- Connects a glove's air hose to a desk unit; pushed in and pulled out by hand many times, often by someone with one good hand.
- Socket: plain round hole, 5 mm bore, at least 12 mm deep.
- Seal: a bought O-ring, 3.5 mm inside and 1 mm thick.
- Hose: 4 mm bore, 6 mm outside, soft silicone, pushed on without a clamp.
- Air at -0.8 to +1.2 bar. The plug must not blow out, yet must come free with a pull.
- One per glove, 30,000 a year.

Repeated plugging calls for a material that slides and doesn't wear, so the plug is acetal, moulded in one piece.

The nose is 4.8 mm across, 0.2 mm under the socket, and 12 mm long. Its O-ring groove has a 3.5 mm floor. In the 5 mm hole that leaves 0.75 mm for a 1 mm ring, a squeeze of a quarter. At 1.2 bar the air pushes on 19.6 mm² with 2.4 N; the ring's friction has to hold that, which is to be tested.

For weak fingers the grip is 11 mm across, with four ribs 1.4 mm thick and 3 mm high over a length of 8.9 mm. The grooves between them keep the plastic from being one thick lump: they go down to 5 mm across, which leaves about 1.6 mm of wall round the bore, against about 1.5 mm in the nose. Grooves only 1.4 mm deep would leave 3.1 mm, and 4.5 mm at the ribs, so the grip would be apt to sink and to hold voids. The last groove is 2.6 mm wide and ends at a tapered collar, 1.4 mm thick, at the root of the nose; a whole cone there would be a lump 3 mm thick.

At the back, a 6 mm barb with a 4.8 mm crest stretches the 4 mm hose. The bore narrows from both ends to 1.7 mm under the grip, where the mould's two pins meet.

CAD program (CadQuery, mm):

```python
"""Hose plug."""

import cadquery as cq

TUBE_BORE = 4
BARB_CREST, BARB_L, AIR_BORE = 4.8, 6, 2.2      # for tube of 4 mm bore
PLUG_GRIP_D, PLUG_GRIP_L, PLUG_RIBS = 11, 10, 4
PLUG_CORE_D = 5                                 # across the floor of the grip's grooves: the wall round the bore is then about as thick as the nose's
PLUG_NOSE_D, PLUG_L = 4.8, 25                   # the nose slides into the desk unit's 5 mm socket
ORING_AT, ORING = 16.5, (3.5, 1)


def turned(points):
    """A piece about the x axis from its half section (x, r)."""
    return cq.Workplane("XY").polyline(points).close().revolve(360, (0, 0, 0), (1, 0, 0))


def barb(start, way):
    """The half section of a hose barb, from its root to its tip."""
    r = TUBE_BORE / 2 + 0.1
    return [(start, r), (start + way * BARB_L / 2, r), (start + way * BARB_L / 2, BARB_CREST / 2), (start + way * BARB_L, r - 0.2)]


grip, core, nose, step = PLUG_GRIP_D / 2, PLUG_CORE_D / 2, PLUG_NOSE_D / 2, PLUG_GRIP_L / PLUG_RIBS
ribs = [(k * step + x, r) for k in range(PLUG_RIBS) for x, r in ((0, grip), (1.4, grip), (1.45, core), (step - 0.05, core))]
collar = [(PLUG_GRIP_L + x, r) for x, r in ((1.55, core), (1.6, grip - 1.2), (3, grip - 1.8), (3, nose))]       # the last groove runs on to it
groove = [(ORING_AT + x * ORING[1], r) for x, r in ((-0.7, nose), (-0.7, ORING[0] / 2), (0.7, ORING[0] / 2), (0.7, nose))]

result = turned([*barb(0, -1)[::-1], *ribs[:-1], *collar, *groove, (PLUG_L - 1, nose - 0.1), (PLUG_L, nose - 0.6),
                 (PLUG_L, 1), (PLUG_GRIP_L, 0.85), (-BARB_L, AIR_BORE / 2)])
```
